Chassis and sealed tub of a 3.5-inch disk drive; 1,000,000 a year. Datum: centre line, plug end, underside (x, y, z in mm).

- Envelope 101.6 wide, 147 long. SFF-8301 6-32 holes: sides z 6.35, y 28.5/70.1/130.1; bottom x ±47.625, y 41.28/85.73.
- Motor at (0, 95.3): spigot 35.96, flange 39.8, seat z 5.5, bonded.
- Platters 95 across, z 9.8 to 23.2.
- Pivot stud M3 at (-10.4, 39.3), seat z 7.6.
- Yoke seats z 7.4: M2.5 at (-40.7, 53.9) and (0.6, 20.5); plain at (-29.4, 20.3).
- Ramp, z 13: M2 screw (43.5, 57.6), 2 mm pin (41.1, 60.8).
- Latch and stop pins 1.5 across, z 13.7: (-33.2, 55), (-28.2, 49.6). Rubber sleeve 3.5 across round the stop pin, from z 12.9.
- Connector 11.9 x 3.9 through floor at (23.5, 15.2); gasket 18 x 10; M2 screws 12 either side, z 9.5.
- Circuit board below: five M2 screws, top z 2.7; windows 8.5 across at the pivot and at (0.6, 20.5). Controller 1 high at (12, 38), its thermal pad squeezed to 0.8 against the floor. SAS plug x -42 to 14, top z 6 as far as y 6.4.
- Air filter 19.6 x 2.6, 13 high, on edge at (30, 136.6) from z 10.5.
- Cover: six M2.5 screws, two pins.
- Light; withstands 200 g.

The base must be light, tight and accurate only where something sits on it. Die-cast aluminium A380 gives the tub, bosses and cores in one shot. The casting is coated black before it is machined: a coat of 0.02 mm in the 36 mm bore would use up all of the motor spigot's 0.04 mm of play. Then the raised seats, which carry 0.3 mm of stock, are milled, the motor's seat is cut 1.5 mm into the floor, and holes are drilled and tapped.

The 95 mm platters fix the side walls. The well has a radius of 48.5 mm at the rim and 2.4° of draft, which leaves 0.43 mm beside the lowest platter. The wall there is 1.5 mm at the rim.

The floor runs from z 4.5 to 7. That leaves 1.8 mm above the board: 1 mm for the controller and 0.8 mm for its squeezed thermal pad, which carries its heat into the floor. Bosses below the floor give the pivot and yoke screws depth for blind threads, so none of them leaks. Only the motor and the connector pass through.

Pads bring the width out to 101.6 mm at the six side holes alone; the body is 100.8 mm wide. Pockets cored from below thin the heavy corners.

The part in CadQuery (millimetres):

```python
"""Base."""

import math
import cadquery as cq

UP, DOWN, SIDES = (0, 0, 1), (0, 0, -1), (-1, 1)
WIDTH = 101.6
SIDE_HOLE_Z, SIDE_HOLE_Y = 6.35, (28.5, 70.1, 130.1)
BOTTOM_HOLE_SPAN, BOTTOM_HOLE_Y = 95.25, (41.28, 85.73)
M2, M2_5, M3, UNC_6_32 = (2, 0.4), (2.5, 0.45), (3, 0.5), (3.5, 0.794)  # diameter, pitch
BODY_W, FRONT, BACK = 100.8, 0.2, 146.2
RAIL_Z, UNDERSIDE, FLOOR, POCKET_Z, RIM, BOSS_Z = 1.5, 4.5, 7, 10.5, 23.5, 24.7
OUTER_DRAFT, INNER_DRAFT, STOCK = 1.2, 2.4, 0.3
SPINDLE, PIVOT, SHROUD_R = cq.Vector(0, 95.3), cq.Vector(-10.4, 39.3), 48.5
PAD_W, PAD_L, PAD_Z, RAIL_W, RAIL_Y = 6.5, 5.4, 9.8, 3.5, (24, 134.5)
PAD_COVER = (45.8, SIDE_HOLE_Y[0], 4.4, 7.4)  # keeps 1.5 of wall between the front side holes and the bay
COVER_BOSS_D, COVER_BOSSES = 5.4, [(-45, 5.7), (45, 5.7), (47.1, 68.3), (45, 140.7), (-45, 140.7)]
COVER_PAD, COVER_PAD_Z = cq.Vector(-47.6, 71.8), 24.2
COVER_PINS, NOTCH_Y, NOTCH_Z = [(-38.3, 2.9), (39.3, 143.3)], (10.9, 135.5), 20.3
BAY = [(-35, 68), (-38.6, 64.2, 1.5), (-47.6, 64.2, 2), (-47.6, 18.5, 5), (-37.5, 7.5, 3), (38.5, 7.5, 3), (47.6, 17, 6),
       (47.6, 60, 3), (43, 63.6, 3), (39.7, 63.6, 1), (35, 68.3)]
COIL_RECESS = [(-17.8, 10), (-14.5, 4.3, 2), (-3.5, 4.3, 2), (-0.2, 10)]
AIR_CHANNEL = [(22, 134), (26, 141.8, 1), (31.5, 141.8, 3), (44, 135, 5), (48.2, 129, 5), (48.2, 114.5, 4), (44, 107), (40, 113),
               (44.4, 116.8, 1), (44.4, 129.8, 3), (37, 134.6, 0.8), (29, 129)]
CORNER_POCKET = [(-23.5, 144, 2.2), (-31.5, 142.2, 6), (-42, 133, 12), (-46.2, 126.5, 8), (-46.2, 120.6, 1.8), (-42.4, 121, 2),
                 (-34.5, 132.8, 35), (-22.5, 139.5, 2)]
FILTER_AT, FILTER_ANGLE, FILTER_SLOT = (30, 136.6), -37, (21, 3)
CORES = [*[(side * 44.5, y, 7.4, 7.4, 17) for side in SIDES for y in (5.9, 140.4)],
         (-28.5, 4, 21, 3.8, 18), (8.5, 4, 15, 3.8, 18), (31.5, 4, 14, 3.8, 18),
         (-36.6, 142.6, 5.6, 4, 18), (-42.6, 67, 3.2, 3.2, 15), (43.4, 66.8, 3.6, 3.6, 16), *[(side * 40.8, 131.5, 5, 7, 8) for side in SIDES]]
PLUG_RECESS, PLUG_RECESS_Z = (-14, 2, 57.4, 9.6), 6.2
CORNER_BOSS = (-44.5, 18)
MOTOR_BORE, MOTOR_FLANGE, MOTOR_SEAT_Z, MOTOR_FOOT_Z = 36, 40, 5.5, 3.4
PIVOT_SEAT_Z, YOKE_Z, LAND_Z, BRACKET_Z, RAMP_SEAT_Z, POST_Z = 7.6, 7.4, 8.5, 9.5, 13, 13.7
RAMP_WEB_Z = RAMP_SEAT_Z - 0.8
YOKE_SCREWS, YOKE_REST = [cq.Vector(-30.3, 14.6), cq.Vector(11, -18.8)], cq.Vector(-19, -19)
LATCH_AT = cq.Vector(-22.8, 15.7)
OUTER_STOP = cq.Vector(-17.8, 10.3)
PIN_D, PIN_TOP, STOP_PIN_L = 1.5, 23.6, 16
PIN_FOOT = 5
STOP_SOCKET_D, STOP_SOCKET_DEPTH = 3.3, 0.8  # it grips the stop's sleeve; shallow and flat, so that the post backs the pin up to z 12.9
STOP_HOLE = (PIN_D + 0.05, POST_Z - PIN_TOP + STOP_PIN_L)  # the stop's pin slips into it
RAMP_ANGLE = 21
RAMP_FOOT = cq.Vector(56.9, -2.2)
RAMP_FORK = cq.Vector(55.8, 1.6)
RAMP_PIN_HOLE = (1.98, 4.2)
RAMP_SCREW, RAMP_PIN_AT = [cq.Vector((cq.Location(PIVOT, cq.Vector(0, 0, 1), RAMP_ANGLE) * cq.Location(p)).toTuple()[0])
                           for p in (RAMP_FOOT, RAMP_FORK)]
FEED_AT = cq.Vector(23.5, 15.2)
FEED_OPENING = (12.6, 4.6)
GASKET = (18, 10)
GASKET_Z = 8.3
BRACKET_SCREW_X = 12
BRACKET_SCREWS = [FEED_AT + cq.Vector(side * BRACKET_SCREW_X, 0) for side in (-1, 1)]
BOARD_Z = 1.5
BOARD_T = 1.2
BOARD_TOP = BOARD_Z + BOARD_T
BOARD_SCREWS = [(-46.3, 12.3), (20, 4.5), (42.8, 35), (36, 77), (-30, 77)]


def at(point, z):
    x, y, _ = cq.Vector(point).toTuple()
    return cq.Vector(x, y, z)


COVER_HOLES = [(at(p, BOSS_Z), DOWN, M2_5, 4.5) for p in COVER_BOSSES] + [(at(COVER_PAD, COVER_PAD_Z), DOWN, M2_5, 4.5)]
JIG_HOLES = [*[(cq.Vector(side * WIDTH / 2, y, SIDE_HOLE_Z), (-side, 0, 0), UNC_6_32, 3.6) for side in SIDES for y in SIDE_HOLE_Y],
             *[(cq.Vector(side * BOTTOM_HOLE_SPAN / 2, y, 0), UP, UNC_6_32, 3.6) for side in SIDES for y in BOTTOM_HOLE_Y],
             *[(at(p, BOARD_TOP), UP, M2, 3.4) for p in BOARD_SCREWS],
             *[(at(p, BRACKET_Z), DOWN, M2, 4.1) for p in BRACKET_SCREWS],
             *[(at(PIVOT + p, YOKE_Z), DOWN, M2_5, 4.7) for p in YOKE_SCREWS],
             (at(RAMP_SCREW, RAMP_SEAT_Z), DOWN, M2, 4), (at(PIVOT, PIVOT_SEAT_Z), DOWN, M3, 4.6)]
LATCH_POST, STOP_POST = [at(PIVOT + p, POST_Z) for p in (LATCH_AT, OUTER_STOP)]
PIN_HOLES = [(LATCH_POST, PIN_D - 0.05, PIN_FOOT + 0.5), (STOP_POST, *STOP_HOLE)]
REAMED_HOLE = (at(RAMP_PIN_AT, RAMP_WEB_Z), *RAMP_PIN_HOLE)
SEATS = [(at(PIVOT, PIVOT_SEAT_Z), 8), *[(at(PIVOT + p, YOKE_Z), 6) for p in (*YOKE_SCREWS, YOKE_REST)],
         *[(at(p, BRACKET_Z), 4.8) for p in BRACKET_SCREWS], (LATCH_POST, 5), (STOP_POST, 5.4), (at(RAMP_SCREW, RAMP_SEAT_Z), 5.4)]


def outline(corners):
    """A polygon of corners (x, y), or (x, y, radius) where they are rounded."""
    points = [corner[:2] for corner in corners]
    shape = cq.Sketch().polygon([*points, points[0]])
    for x, y, *radius in corners:
        if radius:
            shape = shape.reset().vertices(cq.selectors.NearestToPointSelector((x, y, 0))).fillet(radius[0])
    return shape.reset()


def patch(x, y, length, width, radius=1):
    """A rounded rectangle about (x, y)."""
    return cq.Sketch().push([(x, y)]).rect(length, width).reset().vertices().fillet(radius).reset()


def drafted(shape, start, end, angle=INNER_DRAFT, rounded=0):
    """The shape, drawn from height start to height end, where it is narrower."""
    prism = cq.Workplane("XY").placeSketch(shape).extrude(abs(end - start), taper=angle)
    if rounded:
        prism = prism.faces(">Z").edges().fillet(rounded)
    return (prism if end > start else prism.mirror("XY")).translate((0, 0, start))


def turned(profile):
    """A solid of revolution about z, from corners (radius, z)."""
    return cq.Workplane("XZ").placeSketch(outline(profile)).revolve(360, (0, 0, 0), (0, 1, 0))


def boss(point, d, start, end):
    """A round boss with draft, d across at its end."""
    grow = abs(end - start) * math.tan(math.radians(INNER_DRAFT))
    return turned([(0, start), (d / 2 + grow, start), (d / 2, end), (0, end)]).translate(at(point, 0))


def drilled(d, depth):
    """The room of a blind hole with its drill's point, from z = 0 along z."""
    return turned([(0, 0), (d / 2, 0), (d / 2, depth), (0, depth + 0.3 * d)])


def tap_drill(thread, depth):
    """Diameter and depth of the hole for a thread of that depth."""
    d, pitch = thread
    return round(d - pitch, 2 if d < 3.5 else 1), round(depth + 1.5 * pitch + 0.05, 2)


def tapped(thread, depth):
    """The room of a blind tapped hole with a chamfered mouth, from z = 0 along z."""
    r = thread[0] / 2
    d, drill_depth = tap_drill(thread, depth)
    return turned([(0, 0), (r + 0.25, 0), (r, 0.25), (r, depth), (d / 2, depth), (d / 2, drill_depth), (0, drill_depth + 0.3 * d)])


def aimed(tool, mouth, way):
    """The tool, moved to the mouth of its hole and turned from z to the way it goes."""
    return cq.Workplane(obj=tool.val().moved(cq.Location(cq.Plane(mouth, normal=way))))


def together(parts):
    """The solids of all parts on one workplane."""
    return cq.Workplane("XY").newObject([solid for part in parts for solid in part.solids().vals()])


def base_casting():
    well = cq.Sketch().push([(SPINDLE.x, SPINDLE.y)]).circle(SHROUD_R).reset()
    slot_l, slot_w = FILTER_SLOT
    filter_slot = cq.Sketch().push([FILTER_AT]).slot(slot_l - slot_w, slot_w, angle=FILTER_ANGLE).reset()
    body = patch(0, (FRONT + BACK) / 2, BODY_W, BACK - FRONT, 2)
    pads = [patch(side * (WIDTH - PAD_L) / 2, y, PAD_L, PAD_W, 0.6) for side in SIDES for y in SIDE_HOLE_Y]
    casting = drafted(body, UNDERSIDE, RIM, OUTER_DRAFT, 0.5)

    # platter well and actuator bay, the step in its floor, the air channel with the filter's slot, and two pockets
    casting = casting.cut(together([
        *[drafted(pocket, RIM, FLOOR, rounded=0.8) for pocket in (well, outline(BAY))],
        drafted(patch(24, 30, 32, 17), FLOOR, FLOOR - 0.4),
        *[drafted(pocket, RIM, POCKET_Z) for pocket in (filter_slot, outline(AIR_CHANNEL), outline(COIL_RECESS))],
        drafted(outline(CORNER_POCKET), RIM, POCKET_Z, rounded=1.1)]))
    # notches for the assembly line's grippers
    casting = casting.cut(together([
        drafted(patch(side * WIDTH / 2, y, 8.4, 4.4, 2), RIM, NOTCH_Z, 4) for side in SIDES for y in NOTCH_Y]))
    # cores in the heavy places, and the plug's recess
    casting = casting.cut(together([
        *[drafted(patch(*core, 1.5), UNDERSIDE, z) for *core, z in CORES],
        drafted(patch(*PLUG_RECESS), UNDERSIDE, PLUG_RECESS_Z)]))

    # rails, with the pads of the side holes and the bosses of the bottom holes
    casting = casting.union(together([
        *[drafted(patch(side * (BODY_W - RAIL_W) / 2, sum(RAIL_Y) / 2, RAIL_W, RAIL_Y[1] - RAIL_Y[0]), UNDERSIDE, RAIL_Z) for side in SIDES],
        *[drafted(pad, UNDERSIDE, PAD_Z, OUTER_DRAFT, 0.4) for pad in pads],
        *[drafted(pad, UNDERSIDE, 0, OUTER_DRAFT) for pad in pads],
        *[boss((side * BOTTOM_HOLE_SPAN / 2, y), 5, UNDERSIDE, 0) for side in SIDES for y in BOTTOM_HOLE_Y]]))
    # bosses and pins for the cover
    r = COVER_BOSS_D / 2
    blended = turned([(0, RIM - 1), (r + 0.55, RIM - 1), (r + 0.55, RIM), (r + 0.05, RIM, 0.5), (r, BOSS_Z + STOCK), (0, BOSS_Z + STOCK)])
    pin = turned([(0, 0), (1.8, 0), (1.7, 0.3), (1, 0.3), (0.9, 2.2, 0.4), (0, 2.2)])
    casting = casting.union(together([
        *[blended.translate(at(point, 0)) for point in COVER_BOSSES],
        drafted(patch(COVER_PAD.x - 0.8, COVER_PAD.y, 2.9, 6.2, 0.5), RIM - 1, COVER_PAD_Z + STOCK),
        *[pin.translate(at(point, RIM)) for point in COVER_PINS]]))
    # seats of pivot, yoke, bracket, latch, stop and ramp, the gasket's land, and webs from the ramp's seat and pin to the wall
    casting = casting.union(together([
        *[boss(top, d, FLOOR - 1, top.z + STOCK) for top, d in SEATS],
        drafted(patch(FEED_AT.x, FEED_AT.y, GASKET[0] + 3, GASKET[1] + 3, 3), FLOOR - 1, GASKET_Z + 0.6),
        drafted(patch(RAMP_SCREW.x + 1.3, RAMP_SCREW.y, 8.6, 6, 2.8), FLOOR - 1, RAMP_WEB_Z),
        drafted(patch(RAMP_PIN_AT.x + 0.6, RAMP_PIN_AT.y + 0.6, 5.8, 5.8, 2.3), FLOOR - 1, RAMP_WEB_Z)]))
    # bosses over the blind holes of the sides and the underside, and one in the bay's corner
    casting = casting.union(together([
        *[drafted(patch(side * PAD_COVER[0], *PAD_COVER[1:], 1.5), FLOOR - 1, PAD_Z + 0.2, rounded=1.2) for side in SIDES],
        boss((BOTTOM_HOLE_SPAN / 2 - 1, BOTTOM_HOLE_Y[0]), 5.4, FLOOR - 1, 9),
        drafted(patch(44, BOARD_SCREWS[2][1], 8, 8), FLOOR - 1, LAND_Z),
        boss(CORNER_BOSS, 5, FLOOR - 1, 19),
        *[boss(point, 5, FLOOR - 1, LAND_Z) for point in BOARD_SCREWS[3:]]]))
    # bosses of the underside, for motor, board and blind holes
    casting = casting.union(together([
        boss(SPINDLE, MOTOR_FLANGE + 5, UNDERSIDE, MOTOR_FOOT_Z),
        *[boss(point, 5, UNDERSIDE, BOARD_TOP) for point in (*BOARD_SCREWS, *BRACKET_SCREWS)],
        *[boss(point, 6.5, UNDERSIDE, 0.5) for point in (PIVOT, *[PIVOT + p for p in YOKE_SCREWS])]]))
    # cored openings for motor and feed-through, and the gasket's recess
    return casting.cut(together([
        *[boss(SPINDLE, MOTOR_BORE - 3 * STOCK, z, UNDERSIDE) for z in (FLOOR, MOTOR_FOOT_Z)],
        drafted(patch(FEED_AT.x, FEED_AT.y, GASKET[0] + 0.2, GASKET[1] + 0.2, 1.6), GASKET_Z + 1, GASKET_Z),
        drafted(patch(FEED_AT.x, FEED_AT.y, *FEED_OPENING), GASKET_Z, UNDERSIDE, 4)]))


base = base_casting()
base = base.cut(together([boss(top, d + 0.2, top.z, top.z + 1) for top, d in (*SEATS, *[(hole[0], 8) for hole in COVER_HOLES])]))
base = (
    base.copyWorkplane(cq.Workplane("XY", origin=at(SPINDLE, FLOOR).toTuple()))
    .pushPoints([(0, 0)])
    .cboreHole(MOTOR_BORE, MOTOR_FLANGE, FLOOR - MOTOR_SEAT_Z)
)
base = (
    base.copyWorkplane(cq.Workplane("XY", origin=STOP_POST.toTuple()))
    .pushPoints([(0, 0)])
    .hole(STOP_SOCKET_D, STOP_SOCKET_DEPTH)
)
base = base.cut(together([aimed(tapped(thread, depth), mouth, way) for mouth, way, thread, depth in COVER_HOLES + JIG_HOLES]))
base = base.cut(together([aimed(drilled(d, depth), top, DOWN) for top, d, depth in (*PIN_HOLES, REAMED_HOLE)]))

result = base
```
